A short neck joins a round vacuum chamber to a window or a blank cover. Distances count from the chamber's axis, which the neck's own axis meets at a right angle.

- Chamber wall: 304L, Ø381 outside and Ø373 inside, with a round hole of 63.5 for the neck.
- Flange: 304L, with a socket of Ø63.5 whose floor is at 229. The flange and its cover weigh about 3 kg.
- Both joints are permanent and vacuum-tight, made from the inside.
- Nothing may stand into the chamber past its inner wall.
- Clear opening at least 55.
- Air pressure outside, 10⁻⁷ mbar inside; bake at 120 °C.
- Quantity: 40 a year.

Socket and hole both ask for 63.5 outside, a stock tube size. I take 304L with a 1.5 mm wall, which leaves 60.5 clear. Air pressure stresses it by only 0.1 × 31.75 / 1.5 = 2 MPa, so the wall is there for welding and handling.

The outer end is sawn square and sits on the socket's floor. The inner end is coped to the chamber's bore, a radius of 186.5. A square end would either stand into the chamber or leave part of the hole's edge without tube to weld to. With the cope, the seam follows the inner wall all the way round.

The cope is shallow: the tube is 42.5 long at its shortest and about 45 at its longest. It is cut after sawing, from both sides.

The model, in build123d:

```python
"""CF63 tube."""

from collections import namedtuple
from build123d import *

PORT_Z = 1215
Flange = namedtuple("Flange", "d t bolts bolt hole circle recess knife tube wall gasket_bore")
CF63 = Flange(114, 17.5, 8, 8, 8.4, 92.2, 82.5, 77.2, 63.5, 1.5, 63.7)
TUBE_SETBACK = 5  # a port's tube ends this far behind the flange's face
SHELL_D, SHELL_WALL = 381, 4
SHELL_BORE = SHELL_D - 2 * SHELL_WALL
Port = namedtuple("Port", "cf angle z reach")
VIEW_PORT = Port(CF63, 299, PORT_Z, 234)
CENTRE = ((0, 0),)
CUT = Mode.SUBTRACT


def sketch_plane(axis, level):
    """The sketch's coordinates are (y, z) along "x", (x, z) along "y" and (x, y) along "z"; axis may be a plane."""
    if isinstance(axis, Plane):
        return axis.offset(level), axis.z_dir
    return {"x": (Plane.YZ.offset(level), (1, 0, 0)), "y": (Plane.XZ.offset(-level), (0, 1, 0)), "z": (Plane.XY.offset(level), (0, 0, 1))}[axis]


def boss(d, start, end, at=CENTRE, axis="z", mode=Mode.ADD, bore=0):
    plane, way = sketch_plane(axis, start)
    with BuildSketch(plane) as sketch:
        with Locations(*at):
            Circle(d / 2)
            if bore:
                Circle(bore / 2, mode=CUT)
    extrude(sketch.sketch, amount=end - start, dir=way, mode=mode)


def holes(d, start, end, at=CENTRE, axis="z"):
    boss(d, start, end, at, axis, CUT)


def side_tube(port):
    """Coped to the inside of the shell; z counts from the chamber's axis."""
    boss(port.cf.tube, SHELL_BORE / 2 - 30, port.reach - TUBE_SETBACK, bore=port.cf.tube - 2 * port.cf.wall)
    holes(SHELL_BORE, -100, 100, axis="y")


with BuildPart() as piece:
    side_tube(VIEW_PORT)

result = piece.part
```
